This lever turns a spring cord's pull into lift on the wearer's arm. Datum: the hinge axis; angles run forward from straight down.

- **Hinge:** two bushes, 12 mm outside and 7 mm long, with 1 mm flanges; 18 mm over the flanges. Round the pin's head, the outer bush's flange spreads into a dome 28 mm wide and 3.5 mm high, which needs a flat seat and is notched to clear the catch sleeve.
- **Arm link, at 0 degrees:** 10 mm wide, on a crosswise 8 mm pin 39 mm from the hinge. Its two bushes are 10 mm outside and 6.5 mm long, with 1 mm flanges. Its ears stop on a face 8.5 mm above the pin.
- **Cord nut, at 114 degrees:** 9.9 mm waist, flanges 16.2 mm apart; travels from 34 to 82 mm.
- **End plate:** 90 mm out, two M3 screws 16 mm apart.
- **Stop peg:** 6 mm, radius 11, at 65 degrees.
- **Catch sleeve:** 8 mm, radius 14.5, at -10 degrees.

Loads reach 12 N m about the hinge, and 11 N m tilting the lever on it. Sweat is constant. 200 a year, half for each arm.

Apart from the two threads in the tip, every hole and slot goes straight through, and both faces are alike, so one lever serves either arm. It is milled from 6061-T6, 16 mm thick to suit the hinge.

The bushes' centres are 9 mm apart. A tilt of 11 N m puts 1.2 kN on each, or 17 MPa over 10 × 7 mm, which greased acetal bears.

The beam is 22 mm wide with a 10 mm slot for the nut. That leaves two 6 mm cheeks, each with room for an M3 thread in its end. The slot is open at the tip, so nut and screw slide in as one unit, and the end plate then ties the cheeks together.

The tail is 26 mm wide. Its fork is 12.2 mm wide, for the link, two flanges and 0.2 mm of play, and the 6.9 mm cheeks hold the bushes' full length. A 36 mm hub surrounds the peg and leaves a 28 mm flat for the dome, and the catch sits where hub and tail join. Outer edges are rounded to 4 mm, as they pass near arm and clothing. The same rounding runs on round the fork's two ends, where a plain round cut would leave the outer rims sharp. At the bore's edge it takes 0.13 mm off the 6.9 mm cheek, so the bushes are still held over their full 6.5 mm.

The model, in build123d:

```python
"""Lever."""

import functools
import math
from build123d import *

CORE = {3: 2.5, 4: 3.3, 5: 4.2, 6: 5, 8: 6.8}  # tap drills
PEG_PRESS = 0.02
HEEL_D = 36
BUSH_D = 12
BUSH_FLANGE_T = 1
STOP_AT = 135
STOP_R = 11
STOP_PEG_D = 6
PARK_AT = 210
PARK_R = 14.5
STUB_D = 8
STUB_SEAT = STUB_D + 0.03  # the plain sleeve is set in with retaining compound
LEVER_AT, TAIL_AT = 86, 20
LEVER_L, LEVER_W, LEVER_T, LEVER_BLEND, TAIL_W = 90, 22, 16, 7, 26
LEVER_HUB_D, LEVER_ROUND = HEEL_D, 4
SLOT_W, SLOT_FROM, SLOT_EDGE = 10, 26, 0.3
KNUCKLE_Z = -39
END_SCREWS, END_TAP, END_DRILL = [(0, -8), (0, 8)], 7.5, 9
KNUCKLE_BUSH_D = 10
FORK_FLOOR = 8.5
LINK_W = 10
FORK_W = LINK_W + 2 * BUSH_FLANGE_T + 0.2


def tan(degrees):
    return math.tan(math.radians(degrees))


ALONG_X, ALONG_Y = Rot(0, 90, 0), Rot(-90, 0, 0)  # turn a piece's z that way
BEAM = Rot(TAIL_AT - LEVER_AT, 0, 0)
STOP_PEG = Rot(TAIL_AT - STOP_AT, 0, 0) * Pos(0, 0, STOP_R)
STUB = Rot(TAIL_AT - PARK_AT, 0, 0) * Pos(0, 0, PARK_R)


def turned(*corners):
    """A solid of revolution about z through these corners, (diameter, z)."""
    with BuildPart() as part:
        with BuildSketch(Plane.XZ):
            Polygon(*[(d / 2, z) for d, z in corners], align=None)
        revolve(axis=Axis.Z)
    return part.part


def drill_point(d):
    return d / 2 / tan(59)


def tapped(d, depth, core_depth):
    """The room of a threaded blind hole that goes down from z = 0, with its drill's point."""
    return turned((0, 0), (d, 0), (d, -depth), (CORE[d], -depth), (CORE[d], -core_depth), (0, -core_depth - drill_point(CORE[d])))


def upright_slot(low, high, width, x=0):
    with BuildSketch() as slot:
        with Locations((x, (low + high) / 2)):
            SlotOverall(high - low, width, rotation=90)
    return slot.sketch


def lever_outline():
    """Hub, beam and tail, seen along the hinge."""
    with BuildSketch() as outline:
        Circle(LEVER_HUB_D / 2)
        Rectangle(TAIL_W, LEVER_T / 2 - KNUCKLE_Z, align=(Align.CENTER, Align.MAX))
        with Locations(Rot(0, 0, TAIL_AT - LEVER_AT)):
            Rectangle(LEVER_W, LEVER_L, align=(Align.CENTER, Align.MIN))
        fillet([v for v in outline.vertices() if abs(Vector(v).length - LEVER_HUB_D / 2) < 0.01], LEVER_BLEND)
    return outline.sketch


def lever_slot():
    """The cord nut's way, open at the tip."""
    return Rot(0, 0, TAIL_AT - LEVER_AT) * upright_slot(SLOT_FROM - SLOT_W / 2, LEVER_L + SLOT_W, SLOT_W)


@functools.cache
def make_lever():
    """The origin is on the hinge, which runs along x; the tail points down."""
    with BuildPart() as lever:
        with BuildSketch(Plane.YZ):
            add(lever_outline())
        extrude(amount=LEVER_T / 2, both=True)
        tip = lever.faces().sort_by(Axis((0, 0, 0), Plane(BEAM).z_dir))[-1]
        fillet(lever.faces().filter_by(Axis.X).edges() - tip.edges(), LEVER_ROUND)
        with BuildSketch(Plane.YZ):
            add(lever_slot())
        extrude(amount=LEVER_T, both=True, mode=Mode.SUBTRACT)
        chamfer([edge for edge in lever.edges(Select.NEW) if abs(edge.center().X) > LEVER_T / 2 - 0.01], SLOT_EDGE)
        with Locations((0, 0, KNUCKLE_Z)):
            Box(2 * LEVER_T, 2 * LEVER_W, LEVER_T, align=(Align.CENTER, Align.CENTER, Align.MAX), mode=Mode.SUBTRACT)
        with BuildSketch(Plane.XY.offset(KNUCKLE_Z)):  # half the tail's section, turned about the knuckle: its rounding runs on round the end
            RectangleRounded(LEVER_T, TAIL_W, LEVER_ROUND)
            split(bisect_by=Plane.YZ)
        revolve(axis=Axis((0, 0, KNUCKLE_Z), (0, 1, 0)), revolution_arc=180)
        with Locations((0, 0, KNUCKLE_Z)):
            Box(2 * LEVER_T, FORK_W, 2 * FORK_FLOOR, mode=Mode.SUBTRACT)
            with Locations(ALONG_Y):
                Hole(KNUCKLE_BUSH_D / 2, TAIL_W)
        for place, d in ((Location(), BUSH_D), (STOP_PEG, STOP_PEG_D - PEG_PRESS), (STUB, STUB_SEAT)):
            with Locations(place * ALONG_X):
                Hole(d / 2, LEVER_T)
        with Locations(BEAM * Pos(0, 0, LEVER_L)):
            with Locations(*END_SCREWS):
                add(tapped(3, END_TAP, END_DRILL), mode=Mode.SUBTRACT)
    return lever.part


result = make_lever()
```
